- Carries the electronics and covers in a drone's nose.
- Datum: middle of a 30 mm wide cross member's top; y rearward. M4 threads there at (±140, 8) and (±75, −8).
- About (0, −80): M3 pillars on 142 × 64 mm, and a case fixed from below by 2.9 mm screws on 163 × 83 mm.
- M3 threads for units: 110 × 48 mm about (0, 72); (±43, 19), (±75, 56), (±137, 56).
- M4 threads: antennas (±160, 56), (±150, −62); lower cover (±28, −108), (±28, −58).
- M4 screws from below into the upper cover: (±150, −29), (±152, 98).
- Cables pass down at (46, −24), (−96, −24) and (±120, −62).
- Room: 380 mm wide, y −140 to 115. From y −15 back it is only 340 mm wide, between the frame's side beams; ahead of y −100 the lower cover tapers and takes the corners.
- Load: 1 kg centred at y −80, 3 g.
- 200 a year.

Everything here bolts to one plane, so a flat sheet does the job without a bend. I laser-cut it from 2 mm 5052-H32, 336 × 240 mm, with the front corners cut off.

Two millimetres is too thin for good threads. Clinch nuts and standoffs are pressed in instead, and this alloy is soft enough to flow round them. They need rounder holes than the laser leaves, so the 4.2 and 5.4 mm holes are drilled afterwards. Plain clearance holes stay as cut.

Four windows with rounded corners let the cables down. Two of them lie just ahead of the cross member, where the overhang bends most. There 288 mm of width remains: 30 N × 56 mm on 192 mm³ is about 9 MPa, so the sheet needs no stiffening edge for strength. Anodising protects it from damp and spray.

The model, in build123d:

```python
"""Nose tray."""

import math
from build123d import *

Z = Vector(0, 0, 1)
CUT = Mode.SUBTRACT
SIDES = {1: "left", -1: "right"}
CLEAR = {3: 3.4, 4: 4.5, 5: 5.5, 6: 6.6, 8: 9}  # ISO 273 medium
LEAD_IN = 0.5
CLINCH_HOLE = {3: 4.2, 4: 5.4}  # self-clinching nuts in the nose tray
MEMBER_W = 30
TRAY_T, TRAY_SCREWS = 2, [(-140, 8), (-75, -8), (75, -8), (140, 8)]
TRAY_OUTLINE = [(-168, 110, 6), (-168, -70, 6), (-94, -130, 6), (94, -130, 6), (168, -70, 6), (168, 110, 6)]
TRAY_WINDOWS = [(46, -24, 28, 14), (-96, -24, 20, 14), (-120, -62, 36, 22), (120, -62, 36, 22)]
CHIN_SCREWS = [(x, y) for x in (-28, 28) for y in (-108, -58)]
POSTS = [(-150, -29), (150, -29), (-152, 98), (152, 98)]
HUB_BOARD_Y = -80
HUB_BOARD_HOLES = (142, 64)
CASE_SIZE = (162, 82)
CASE_CORNERS = [(sx * (CASE_SIZE[0] + 1) / 2, sy * (CASE_SIZE[1] + 1) / 2) for sx in (-1, 1) for sy in (-1, 1)]
CONTROLLER_AT = (0, 72)
CONTROLLER_SCREWS = (110, 48)
MODULES = {"Lidar computer": (0, 4, 76, 44, 26), "Radio": (-106, 56, 52, 44, 18), "RTK receiver": (106, 56, 52, 44, 18)}  # x, y, size
RTK_AT, AERIAL_AT = (160, 56), (150, -62)


def grid(width, length):
    return [(sx * width / 2, sy * length / 2) for sx in (-1, 1) for sy in (-1, 1)]


def rounded_corner(before, corner, after, radius):
    """Start, middle and end of the arc that rounds a corner."""
    a, b = (before - corner).normalized(), (after - corner).normalized()
    half = math.radians(a.get_angle(b)) / 2
    reach = radius / math.tan(half)
    return corner + a * reach, corner + (a + b).normalized() * (radius / math.sin(half) - radius), corner + b * reach


def outline(corners, radius=0):
    """A face through corners (x, y) or (x, y, radius)."""
    points = [Vector(*c[:2]) for c in corners]
    radii = [c[2] if len(c) > 2 else radius for c in corners]
    arcs = [rounded_corner(points[k - 1], p, points[(k + 1) % len(points)], r) if r else (p,) for k, (p, r) in enumerate(zip(points, radii))]
    edges = []
    for last, arc in zip(arcs[-1:] + arcs, arcs):
        edges.append(Edge.make_line(last[-1], arc[0]))
        if len(arc) > 1:
            edges.append(Edge.make_three_point_arc(*arc))
    return Face(Wire(edges))


def oblong(width, length, radius, x=0, y=0):
    return outline([(x + sx * width / 2, y + sy * length / 2) for sx, sy in [(-1, -1), (1, -1), (1, 1), (-1, 1)]], radius)


def prism(face, start, end, plane=Plane.XY, mode=Mode.ADD):
    """Extrudes a face between two distances from a plane."""
    extrude(plane.offset(start) * face, amount=end - start, dir=plane.z_dir, mode=mode)


def cylinder(at, way, diameter, length):
    return Solid.make_cylinder(diameter / 2, length, Plane(origin=at, z_dir=way))


def cone(at, way, first, last, length):
    return Solid.make_cone(first / 2, last / 2, length, Plane(origin=at, z_dir=way))


def hole(at, way, diameter, depth, lead_in=False):
    add(cylinder(at, way, diameter, depth), mode=CUT)
    if lead_in:
        add(cone(at, way, diameter + 2 * LEAD_IN, diameter, LEAD_IN), mode=CUT)


def sided(point, side):
    return side * point[0], *point[1:]


def both_sides(corners):
    return [sided(c, side) for c in corners for side in SIDES]


def module_screws(name):
    x, y, width, *_ = MODULES[name]
    return [(x + side * (width / 2 + 5), max(y, MEMBER_W / 2 + 4)) for side in SIDES]


def tray_nuts():
    """Each nut sits on the far side from its screw: piece, thread, places, and the height and direction of its seat."""
    hub = [(x, HUB_BOARD_Y + y) for x, y in grid(*HUB_BOARD_HOLES)]
    units = [(x, CONTROLLER_AT[1] + y) for x, y in grid(*CONTROLLER_SCREWS)] + [at for name in MODULES for at in module_screws(name)]
    return [("Clinch standoff", 3, hub, 0, Z), ("Clinch nut M3", 3, units, 0, -Z), ("Clinch nut M4", 4, both_sides([RTK_AT]), 0, -Z),
            ("Clinch nut M4", 4, CHIN_SCREWS + both_sides([AERIAL_AT]), TRAY_T, Z)]


def tray_blank():
    with BuildSketch() as blank:
        add(outline(TRAY_OUTLINE))
        for x, y, width, length in TRAY_WINDOWS:
            add(oblong(width, length, 5, x, y), mode=CUT)
        with Locations(*POSTS, *TRAY_SCREWS):
            Circle(CLEAR[4] / 2, mode=CUT)
        with Locations((0, HUB_BOARD_Y)), Locations(*CASE_CORNERS):
            Circle(CLEAR[3] / 2, mode=CUT)
    return blank.face()


blank = tray_blank()
with BuildPart() as tray:
    prism(blank, 0, TRAY_T)
    for _, size, points, *_ in tray_nuts():
        for at in points:
            hole((*at, 0), Z, CLINCH_HOLE[size], TRAY_T)

result = tray.part
```
